In the hinged wrist of a prosthetic hand, two torsion springs bring the unlocked hand back to the middle. This part carries them on the hinge pin and keeps them away from a cable. Distances run along the pin from its middle.

- Pin: steel, 4 mm, passing right through.
- Rockers: inner faces at 7.9 mm on each side, turning ±40°.
- Springs: one on each side, from 2.1 to 7.6 mm. Their mean coil diameter is 10.8 mm; the inside measures 9.6 mm and closes to 9.3 mm when wound. Each pushes sideways with up to about 50 N.
- Cable: 2.5 mm thick, crossing at the middle with its centre 4.6 mm from the pin's axis. It flexes with the wrist and must not touch a spring.
- A plate swings past 6 mm from the axis.
- 200 a year.

The springs have to slide round as they wind, and the cable must rub on nothing hard, so I turn the arbor from acetal bar, which needs no grease.

The bore is 4.1 mm, free on the pin. The spring seats are 8.6 mm across, 0.35 mm clear all round of a fully wound coil. Fifty newtons on 8.6 × 5.5 mm is only about 1 MPa.

Two collars, 11.6 mm across and 0.5 mm thick, stand at 1.5 to 2.0 mm from the middle. They reach past the centre of the spring wire, so a coil can't climb over them, and stay 0.2 mm inside the plate's path. Between them a waist 3 mm wide and 5.4 mm across lets the cable pass, and leaves a 0.65 mm wall round the pin.

The length is 15.6 mm, which gives 0.1 mm of play at each rocker. Small chamfers on the ends help the springs on.

The part in FreeCAD (millimetres):

```python
"""Spring arbor. Carries both centring springs on the wrist pin. Two collars hold them out against the rockers and off the loom, which bends over the waist."""

import FreeCAD as App
import Part
from FreeCAD import Vector

LEAD_IN = 0.3
ROCKER_X = (7.9, 12.3)
ARBOR_D, ARBOR_L, ARBOR_BORE, ARBOR_WAIST = 8.6, 2 * ROCKER_X[0] - 0.2, 4.1, (5.4, 3)  # the coils close in on it as they wind
ARBOR_COLLAR = (11.6, 0.5)  # diameter, width


def turned(profile):
    """Revolves corners (r, z) about z."""
    points = [Vector(r, 0, z) for r, z in profile]
    face = Part.Face(Part.makePolygon(points + points[:1]))
    return face.revolve(Vector(0, 0, 0), Vector(0, 0, 1), 360)


def arbor_half():
    """Corners (r, z) from the waist over a collar to the arbor's end."""
    waist, r = ARBOR_WAIST[1] / 2, ARBOR_COLLAR[0] / 2
    seat = waist + ARBOR_COLLAR[1]
    return [(ARBOR_WAIST[0] / 2, waist), (r, waist), (r, seat), (ARBOR_D / 2, seat), (ARBOR_D / 2, ARBOR_L / 2 - LEAD_IN), (ARBOR_D / 2 - LEAD_IN, ARBOR_L / 2)]


half = [*arbor_half(), (ARBOR_BORE / 2, ARBOR_L / 2)]
arbor = turned([(r, -z) for r, z in half[::-1]] + half)

result = arbor
Part.show(result)
```
